In a fan wheel of 630 mm outside diameter, this part joins the hub to the blades.

The hub has a 69.95 mm spigot and a 148 mm flange, with six M12 bolts on a 110 mm circle. Twelve blades are welded to the same face as the flange, between radii of 236 and 311 mm. Their outward force bends the part along each weld, by up to 555 N mm per mm of weld. The wheel runs at 1,450 rpm. The motor gives 49 N m, and about 2.5 times that at starting.

The wheel overhangs on the motor's shaft and will be balanced, so it must start out concentric. The welding jig needs two points to hold the part, clear of hub and blades. The air is dusty, up to 60 °C.

Spinning alone asks little: at 47.8 m/s the stress round the centre hole is about 7,850 × 47.8² × 0.83 = 15 MPa. The blades' bending sets the thickness. In 6 mm it gives 6 × 555 / 6² = 92 MPa, comfortable for S235. In 4 mm it would be 208 MPa, close to yield at a weld.

So the part is a flat 6 mm disc of 630 mm, laser cut. Blades can be welded to it along their whole length.

A laser edge is not true enough to centre a wheel. The middle is cut undersize and milled to 70 mm, which leaves 0.05 mm on the hub's spigot. The six bolt holes are 13.5 mm, so the spigot does the centring and the bolts only clamp.

Two 6.6 mm holes, 100 mm either side of the centre, hold the plate for milling and again in the welding jig. They lie outside the hub's flange and well inside the blades.

CAD program (CadQuery, mm):

```python
"""Back plate."""

import cadquery as cq

CLEAR = {4: 4.5, 6: 6.6, 8: 9, 10: 11, 12: 13.5}
WHEEL_D = 630
BACK_T = 6
SEAT_D = 70
HUB_BOLT_R = 55
HUB_BOLT_COUNT = 6
JIG_HOLES = [(-100, 0), (100, 0)]  # hold the back plate for machining and in the welding jig

result = (
    cq.Workplane("XY")
    .circle(WHEEL_D / 2)
    .circle(SEAT_D / 2)
    .extrude(BACK_T)
    .faces(">Z")
    .workplane(origin=(0, 0, BACK_T))
    .polarArray(HUB_BOLT_R, 0, 360, HUB_BOLT_COUNT)
    .hole(CLEAR[12])
    .faces(">Z")
    .workplane(origin=(0, 0, BACK_T))
    .pushPoints(JIG_HOLES)
    .hole(CLEAR[6])
)
```
